- Clamps the exchangeable neck of a welding torch to its brass holder; 350 A crosses the joint, so it must stay tight at 30 N m.
- Datum: the holder's end face, positive toward the neck.
- Holder: outside thread M32 × 1.5. A lock nut on the same thread ends at −15 mm.
- Neck: a collar 30 mm across stands on the end face, from 0 to 9 mm. From there a 20 mm tube leads to a head 25 mm across, over which the nut has to pass.
- A rubber boot of 39.8 mm bore is stretched over the outside to insulate it, and takes up to 42 mm.
- A fitter changes necks in the shop with an open spanner.
- Yearly need: 600.

This is a cap nut, turned from brass like the holder it runs on, with a web at one end that pulls the collar down.

The web's hole is 26 mm, so the nut slides over the neck's 25 mm head. That leaves a ring from 26 to about 29.4 mm to press on the collar. At 30 N m the pull is roughly 30 / (0.2 × 0.032) = 4.7 kN, or 32 MPa on 148 mm². The web is 4 mm thick.

Behind it a plain bore of 30.5 mm houses the collar. The thread follows and overlaps the holder's by 13 mm. The nut reaches back to −14 mm, 1 mm short of the lock nut, so it tightens on the collar and nothing else.

The outside is 41 mm, which the boot grips. Two flats milled 38 mm apart take the spanner and leave most of the round for the boot.

CAD program (FreeCAD, mm):

```python
"""Neck nut. z runs toward the neck, and the holder's end face, the brief's datum, lies at z = 264."""

import FreeCAD as App
import Part
from FreeCAD import Vector


def half_section(profile):
    """The face to revolve about z, through points (diameter, z)."""
    points = [Vector(d / 2, 0, z) for d, z in profile]
    return Part.Face(Part.makePolygon(points + points[:1]))


HOLDER_THREAD = (32, 1.5)
COLLAR_FACE = 273
NUT_D, NUT_FLATS, NUT_ENDS, NUT_THREAD = 41, 38, (250, 277), (251, 267)
LEAD = 1

outside = [
    (NUT_D - 2 * LEAD, NUT_ENDS[0]),
    (NUT_D, NUT_ENDS[0] + LEAD),
    (NUT_D, NUT_ENDS[1] - LEAD),
    (NUT_D - 2 * LEAD, NUT_ENDS[1]),
]
bore = [
    (HOLDER_THREAD[0] + 2, NUT_ENDS[0]),
    (HOLDER_THREAD[0], NUT_THREAD[0]),
    (HOLDER_THREAD[0], NUT_THREAD[1]),
    (HOLDER_THREAD[0] - HOLDER_THREAD[1], NUT_THREAD[1]),
    (HOLDER_THREAD[0] - HOLDER_THREAD[1], COLLAR_FACE),
    (26, COLLAR_FACE),
    (26, NUT_ENDS[1]),
]
NECK_NUT = half_section(outside + bore[::-1]).revolve(Vector(0, 0, 0), Vector(0, 0, 1), 360)
NECK_NUT_FLATS = [
    Part.makeBox(2, 44, NUT_ENDS[1] - NUT_ENDS[0] + 12, Vector(x, -22, NUT_ENDS[0] - 6))
    for x in (NUT_FLATS / 2, -NUT_FLATS / 2 - 2)
]

result = NECK_NUT.cut(NECK_NUT_FLATS)
Part.show(result)
```
